Each wheel fork of a rover hangs under the end of a stainless box tube, 35 mm square with a 1.2 mm wall and 1.3 mm inside corners. Two M6 screws pass down through the tube, 16 and 34 mm from its end and on its middle line, and pull about 7 kN each. We need something inside the tube so that they can't crush it. At one end of each tube an M4 screw also comes through the side wall, 7 mm from the end and 8 mm above the middle, from the left on one rover side and from the right on the other. Four a year, and every gram counts.

The screws' pull has to pass from the top wall to the bottom one without bending them. A solid block that fills the tube does that. Under a 10.5 mm screw head, 7 kN is about 135 MPa, which aluminium 6061-T6 carries at a third of steel's weight.

Each block is milled to the tube end it goes into, 0.1 mm under the bore, so that the walls close on it as the screws are tightened. For the nominal bore of 32.6 mm that makes it 32.5 mm square, the size in the program. A block of that size wouldn't go into every tube: walls 10% too thick take 0.24 mm off the bore, which leaves 32.36 mm, and a welded tube has a seam inside. So before the block is milled, file the seam flush over the first 50 mm, measure the bore there, make the block 0.1 mm under the smallest reading, and mark it for that end. Its edges have a 2 mm radius to clear the tube's corners. At 48 mm long it reaches 14 mm past the second screw.

The M6 holes are 6.6 mm clearance holes. The M4 hole is tapped right across, so the same plug takes its screw from either side. It is milled from square bar, standing on end.

CAD program (build123d, mm):

```python
"""Rocker plug."""

from build123d import *

ROCKER_TUBE = (35, 35, 1.2)
CLEAR = {2.5: 2.9, 3: 3.4, 4: 4.5, 5: 5.5, 6: 6.6, 8: 9, 2.9: 3.2, 3.9: 4.3}  # clearance holes by screw
WHEELBASE = 780
FORK_BOLT = 9
ROCKER_L = 830
PLUG_L, PLUG_PIN = 48, (7, 8)  # the side screw's distance from the end and above the middle
CUT = Mode.SUBTRACT
X, Y, Z = Vector(1, 0, 0), Vector(0, 1, 0), Vector(0, 0, 1)


def at(origin, z=Z, x=None):
    return Location(Plane(origin, z_dir=z, x_dir=x or (Y if abs(Vector(z).X) > 0.9 else X)))


FORK_BOLTS = [(-FORK_BOLT, 0), (FORK_BOLT, 0)]
PLUG_W, PLUG_FORK = ROCKER_TUBE[0] - 2 * ROCKER_TUBE[2] - 0.1, (ROCKER_L - WHEELBASE) / 2  # width for the nominal bore; mill it 0.1 under the measured one

with BuildPart() as plug:
    with BuildSketch(Plane.YZ):
        RectangleRounded(PLUG_W, PLUG_W, 2)
    extrude(amount=PLUG_L)
    with Locations(*[(PLUG_FORK + x, 0, 0) for x, _ in FORK_BOLTS]):
        Cylinder(CLEAR[6] / 2, PLUG_W, mode=CUT)
    with Locations(at((PLUG_PIN[0], 0, PLUG_PIN[1]), Y)):
        Cylinder(2, PLUG_W, mode=CUT)

result = plug.part
```
